A removable button for the side of a pool cleaner's foot. It hides a bolt, and it keeps a soft side skirt from jumping off its hooks. The owner takes it out with a small screwdriver to change the skirt, perhaps once a season, and pushes it back by thumb.

It goes into a round hole of 13 mm in a wall 2.4 mm thick. Measured from the wall's outer face, the bolt's hexagon, 9.2 mm over its corners, ends 3.7 mm deep. Its flange, 10.4 mm across, lies from 7.1 mm down.

The skirt hangs on a level bar, 4.2 mm thick, whose top runs 8.8 mm below the hole's centre and whose outer side is 4.6 mm from the wall. The bar must not rise by more than 1.5 mm. It pushes up with a few newtons when the skirt snags.

Chlorinated water and sand. Two on each cleaner, 100,000 a year.

The head does the holding. It is 16 mm across, so its edge is 0.8 mm above the bar, and it stands 5.5 mm out, past the bar's outer side. That is true only while the screwdriver's notches lie level. In a plain round hole the plug can also go in with a notch over the bar. The bar then rises about 1.5 mm, all that it may, before the cap stops it, and its round side pushes the plug outward about as hard as the skirt pushes up. So the shank has a rib at top and bottom, 2 mm wide, 1 mm high and 2.4 mm long from the head. The foot's designer is asked for a nick for each, at the top and bottom of the hole, 2.3 mm wide, 1.2 mm deep and right through the wall; the plug doesn't go home without them. The head covers the nicks. Turned wrong, the plug stops with its head 2.4 mm off the wall. The model below shows only the plug.

HDPE is tough, bends many times and stands chlorine. The plug is moulded with two narrow slides.

Two spring fingers, 5 mm wide and about 1.3 mm thick, start under the cap, which gives them some 6.5 mm to bend. Their beads overlap the hole's edge by 0.36 mm. The fingers are curved across their width, which puts their inner corners 1.13 mm from the neutral axis: 3 × 1.13 × 0.36 / 6.5² = 2.9% strain, well short of HDPE's yield at some 8% or more. The beads slope at 35 degrees behind, so a pry brings the plug out without breaking it, and more gently in front for the thumb.

The fingers reach 4.9 mm deep, past the end of the bolt's head. The plug is therefore hollow, with 10.5 mm inside for the 9.2 mm hexagon.

Over each finger the head is cut away beneath its cap. These notches, 7.4 mm wide and 3.5 mm high, take the screwdriver's blade.

CAD program (CadQuery, mm):

```python
"""Pod plug. Two fingers hang from its cap and snap behind the wall; a blade goes under the cap beside either one.
z = 0 is the wall's outer face, on the hole's axis; z points outward and y up."""

import math
import cadquery as cq

DRAFT = 0.7
THIN_WALL = 2.4
PLUG_D, PLUG_HEAD_D, PLUG_HEAD, PLUG_BEAD = 13, 16, 5.5, 0.4
PLUG_CAP, PLUG_FINGER, PLUG_SLOT, PLUG_BEAD_BACK = 2, 5, 1.2, 35
PLUG_KEY_WIDTH, PLUG_KEY_HEIGHT = 2, 1  # ribs that fit nicks in the hole and keep the pry notches level


def tan(degrees):
    return math.tan(math.radians(degrees))


SIDES = (1, -1)


def turned(*points):
    """A profile of (radius, z) points, revolved about z."""
    return cq.Workplane("XZ").polyline(points).close().revolve(360, (0, 0, 0), (0, 1, 0))


r, catch, roof = PLUG_D / 2 - 0.04, -THIN_WALL - 0.05, PLUG_HEAD - PLUG_CAP
crest, end, notch = catch - PLUG_BEAD / tan(PLUG_BEAD_BACK), catch - 2.4, PLUG_FINGER / 2 + PLUG_SLOT

beads = turned(
    (r - 0.8, catch), (r, catch), (r + PLUG_BEAD, crest), (r + PLUG_BEAD, crest - 0.2), (r - 0.3, end), (r - 0.8, end)
).intersect(cq.Workplane("XY").rect(2 * PLUG_D, 2 * (notch - 0.2)).extrude(end))

pry_notches = (
    cq.Workplane("XY")
    .rect(2 * PLUG_HEAD_D, 2 * notch)
    .extrude(roof)
    .cut(cq.Workplane("XY").circle(r).extrude(roof))
)

slots = (
    cq.Workplane("XY", origin=(0, 0, end))
    .pushPoints([(0, side * (PLUG_FINGER + PLUG_SLOT) / 2) for side in SIDES])
    .rect(2 * PLUG_HEAD_D, PLUG_SLOT)
    .extrude(roof - end)
)

# keys, rooted in the shank
keys = (
    cq.Workplane("XY")
    .workplane(invert=True)
    .pushPoints([(0, side * (r + (PLUG_KEY_HEIGHT - 0.5) / 2)) for side in SIDES])
    .rect(PLUG_KEY_WIDTH, PLUG_KEY_HEIGHT + 0.5)
    .extrude(THIN_WALL, taper=DRAFT)
)

plug = (
    turned(
        (0, PLUG_HEAD),
        (PLUG_HEAD_D / 2 - 1, PLUG_HEAD),
        (PLUG_HEAD_D / 2 - 0.1, PLUG_HEAD - 1),
        (PLUG_HEAD_D / 2, 0),
        (r, 0),
        (r, catch),
        (r - 0.3, end),
        (r - 1.2, end),
        (r - 1.35, roof),
        (0, roof),
    )
    .union(beads)
    .cut(pry_notches)
    .cut(slots)
    .union(keys)
)

result = plug
```
